- Post beside the boot that carries an exoskeleton's ankle joint.
- Datum: the boot cup's outer wall, on which the post's inner face lies, and the top of the stirrup plate, on which it stands.
- Ankle: a rod-end ball, 16 mm wide over its necks, centred 16 mm out and 83 up. An M6 x 25 bolt comes from outside, through a 1.6 mm washer and the ball.
- The rod end rolls 20° each way. Its lock nut, 10 mm across flats, starts 12 mm above the ball's centre.
- Stirrup plate: two M5 x 16 screws come up through its 5 mm, 6 mm out and 6 either side of the middle.
- Boot cup: one M4 screw from inside, 44 up.
- Greatest load: 900 N down at the ball, with the ground pushing up on a stone 49 mm inward of the datum.
- Mud and water; 400 a year, for either foot.

The stone is the hard case. Below the cup's screw the post can see 900 x 0.057 = 51 N m, bending it outward. I mill it from 7075 bar, 22 mm wide and 12 thick at the foot. Between the foot's threads and the cup's screw a pocket, 15 x 20 mm and 9 deep, opens toward the boot. What is left there is a channel with a 3 mm web, and it carries the 51 N m with about 240 MPa.

Above 54 mm the post narrows to 18 and thins to 8 mm, so that the ball's neck seats flat on it at the given distance. The ankle bolt has 7.4 mm of thread there. The top is rounded at 9 mm about the ball's centre, which keeps it under the lock nut when the ankle rolls. The M5 threads are 13 mm deep and end short of the pocket. The post is symmetrical, so one part serves both feet.

The part in FreeCAD (millimetres):

```python
"""Ankle upright. Its face on the boot band is x = 0, and it stands on z = 0."""

import math

import FreeCAD as App
import Part
from FreeCAD import Vector

PITCH = {3: 0.5, 4: 0.7, 5: 0.8, 6: 1.0}
LEG_X = 194
ANKLE_Z = 91
ROD_END = (20, 6.8, 13.5, 16, 8, 6, 30)  # head, its width, ball, width over the necks, neck, bore and thread, shank from the centre as cut
CUP_X = LEG_X - 16
SOLE_T = 3
STIRRUP_T = 5
STIRRUP_Z = SOLE_T + STIRRUP_T
UPRIGHT_T, UPRIGHT_W, UPRIGHT_R, UPRIGHT_KNEE = 12, 22, 9, (54, 66)
UPRIGHT_TOP_T = LEG_X - ROD_END[3] / 2 - CUP_X
UPRIGHT_SCREWS, UPRIGHT_TAP, BAND_SCREW_Z = (-6, 6), (5, 13), 44
UPRIGHT_POCKET, UPRIGHT_POCKET_DEEP = (-7.5, 7.5, 18, 38, 5.5), 9

XY = App.Placement()
XZ = App.Placement(Vector(0, 0, 0), App.Rotation(Vector(1, 0, 0), 90))
YZ = App.Placement(Vector(0, 0, 0), App.Rotation(Vector(1, 1, 1), 120))


def both(half):
    """An outline and its mirror image about the second axis."""
    return [p for p in half if p[0]] + [(-p[0], *p[1:]) for p in half[::-1] if p[0]]


def outline(corners, plane=XY):
    """A face with straight sides; a corner's third number is its fillet radius."""
    points = [Vector(c[0], c[1], 0) for c in corners]
    ends, arcs = [], []
    for i, (c, p) in enumerate(zip(corners, points)):
        if len(c) < 3:
            ends.append((p, p))
            arcs.append(None)
            continue
        r = c[2]
        a = (points[i - 1] - p).normalize()
        b = (points[(i + 1) % len(points)] - p).normalize()
        half = a.getAngle(b) / 2
        start, end = p + a * (r / math.tan(half)), p + b * (r / math.tan(half))
        middle = p + (a + b).normalize() * (r / math.sin(half) - r)
        ends.append((start, end))
        arcs.append(Part.Arc(start, middle, end).toShape())
    edges = []
    for i, arc in enumerate(arcs):
        if arc:
            edges.append(arc)
        edges.append(Part.makeLine(ends[i][1], ends[(i + 1) % len(ends)][0]))
    face = Part.Face(Part.Wire(edges))
    face.Placement = plane
    return face


def oblong(u0, u1, v0, v1, r=0, plane=XY):
    return outline([(u, v, r) if r else (u, v) for u, v in ((u0, v0), (u1, v0), (u1, v1), (u0, v1))], plane)


def drill(shape, at, along, *steps):
    """Cuts a stepped hole: each step is a diameter and its depth."""
    for d, depth in steps:
        shape = shape.cut(Part.makeCylinder(d / 2, depth, Vector(*at), Vector(*along)))
    return shape


def tapped(size, depth):
    return (size, depth), (size - PITCH[size], depth + 3 * PITCH[size])


UPRIGHT_H = ANKLE_Z - STIRRUP_Z

low, high = UPRIGHT_KNEE
post = outline(both([(UPRIGHT_W / 2, 0), (UPRIGHT_W / 2, low, 12), (UPRIGHT_R, high, 12), (UPRIGHT_R, UPRIGHT_H)]), YZ)
post = post.extrude(Vector(UPRIGHT_T, 0, 0))

# Round top
right, left = Vector(0, UPRIGHT_R, UPRIGHT_H), Vector(0, -UPRIGHT_R, UPRIGHT_H)
arc = Part.Arc(right, Vector(0, 0, UPRIGHT_H + UPRIGHT_R), left).toShape()
top = Part.Face(Part.Wire([arc, Part.makeLine(left, right)]))
post = post.fuse(top.extrude(Vector(UPRIGHT_T, 0, 0))).removeSplitter()

# Thinner towards the top
relief = outline([(UPRIGHT_T + 1, low - 2), (UPRIGHT_TOP_T, high - 2, 12), (UPRIGHT_TOP_T, 2 * ANKLE_Z), (UPRIGHT_T + 1, 2 * ANKLE_Z)], XZ)
relief.translate(Vector(0, -UPRIGHT_W, 0))
post = post.cut(relief.extrude(Vector(0, 2 * UPRIGHT_W, 0)))

post = post.cut(oblong(*UPRIGHT_POCKET, YZ).extrude(Vector(UPRIGHT_POCKET_DEEP, 0, 0)))
post = drill(post, (0, 0, UPRIGHT_H), (1, 0, 0), (ROD_END[5], UPRIGHT_T))
post = drill(post, (0, 0, BAND_SCREW_Z), (1, 0, 0), (4, UPRIGHT_T))
for y in UPRIGHT_SCREWS:
    post = drill(post, (UPRIGHT_T / 2, y, 0), (0, 0, 1), *tapped(*UPRIGHT_TAP))

result = post
Part.show(result)
```
